- Closes the open end of a motor tube in a prosthetic hand, over live motor terminals.
- Datum: the tube's end face, on the axis of its 10 mm bore.
- One tube's outline is two half circles of 5.8 mm radius, 1.4 mm apart, the lower one away from the back. The other tube is square, with the same width and height.
- The terminals end 5.3 mm inside the end face. Two thin wires turn away there into a channel on the lower side.
- Fixing: one M1.6 × 4 countersunk screw through the tube's back, 2.25 mm from the end face.
- A soft cover may be pulled over the end, so nothing may catch it.
- Load: the rounded tube is the thumb's, and its soft cover hands the grip on to the cap: about 17 N across it when the drive stalls, 6.5 mm beyond the end face. On the square tube, handling only.
- Two per hand, 400 a year.

Bare terminals sit just behind this cap, so it has to insulate: it is acetal, which also mills cleanly and holds a small thread. At 400 a year it is not worth an injection mould.

The plug is 9.96 mm in diameter for the 10 mm bore and 4.5 mm long, which stays 0.8 mm short of the terminals. A 0.3 mm chamfer starts it in the bore. The dome repeats the rounded tube's outline, stands out 5 mm and has its edge rounded to 4 mm, so a cover slides over it.

The M1.6 thread lies at the middle of the plug's length, 2.25 mm from the end face. It is tapped 4 mm deep in a 5 mm hole. About 3.3 mm of the screw engages, twice its diameter, which is ample, as it only keeps the cap in. The plug takes the thumb's grip: 17 N at 6.5 mm is 110 N mm, which bends it with 1.1 MPa, against about 65 MPa at which acetal yields.

The model, in build123d:

```python
"""Thumb cap."""

import math
from build123d import *

PLAY = 0.04  # running fits; it comes off the shaft
LEAD_IN = 0.3
TAP_DRILL = {1.6: 1.25, 2: 1.6, 2.5: 2.05, 4: 3.3}
MODULE = 0.5
TEETH = 20
WORM_PITCH_D = 6
AXIS_Z = (WORM_PITCH_D + MODULE * TEETH) / 2
MOTOR_D = 10
TUBE_W = 11.6
KEEL = 1.4
THUMB_TUBE_END = 47.5
DOME_L, DOME_R = 5, 4
PLUG_D = MOTOR_D - PLAY
THUMB_PLUG_L = 4.5
CAP_SCREW_X = THUMB_TUBE_END - THUMB_PLUG_L / 2
CAP_TAP_L = 4
CAP_DRILL_L = 5
ALONG_X = Plane((0, 0, AXIS_Z), x_dir=(0, 1, 0), z_dir=(1, 0, 0))  # on the motor's axis


def belt(*wheels):
    """The outline that a belt takes counter-clockwise round circles (x, y, r): r = 0 is a corner, r < 0 a hollow."""
    runs = []
    for (x0, y0, r0), (x1, y1, r1) in zip(wheels, wheels[1:] + wheels[:1]):
        way = Vector(x1 - x0, y1 - y0)
        out = way.normalized().rotate(Axis.Z, -math.degrees(math.acos((r0 - r1) / way.length)))
        runs.append((Vector(x0, y0) + out * r0, Vector(x1, y1) + out * r1))
    edges = []
    for (a, b), (c, _) in zip(runs, runs[1:] + runs[:1]):
        edges.append(Edge.make_line(a, b))
        if (c - b).length > 1e-6:
            edges.append(Edge.make_tangent_arc(b, b - a, c))
    return Face(Wire(edges))


def tube_section(less=0, drop=0):
    return belt((0, AXIS_Z - KEEL, (TUBE_W - less) / 2), (0, AXIS_Z - drop, (TUBE_W - less) / 2))


def tube_cap(plug_l):
    """Its origin lies in the tube's end face, 8 mm below the bore's axis; x points out of the tube and z to its back."""
    with BuildPart() as cap:
        with BuildSketch(Plane.YZ):
            add(tube_section())
        extrude(amount=DOME_L)
        fillet(cap.faces().sort_by(Axis.X)[-1].edges(), DOME_R)
        with BuildSketch(ALONG_X):
            Circle(PLUG_D / 2)
        extrude(amount=-plug_l)
        chamfer(cap.faces().sort_by(Axis.X)[0].edges(), LEAD_IN)
    return cap.part


with BuildPart() as cap:
    add(tube_cap(THUMB_PLUG_L))
    with Locations((CAP_SCREW_X - THUMB_TUBE_END, 0, AXIS_Z + PLUG_D / 2)):
        Hole(1.6 / 2, CAP_TAP_L)
        Hole(TAP_DRILL[1.6] / 2, CAP_DRILL_L)

result = cap.part
```
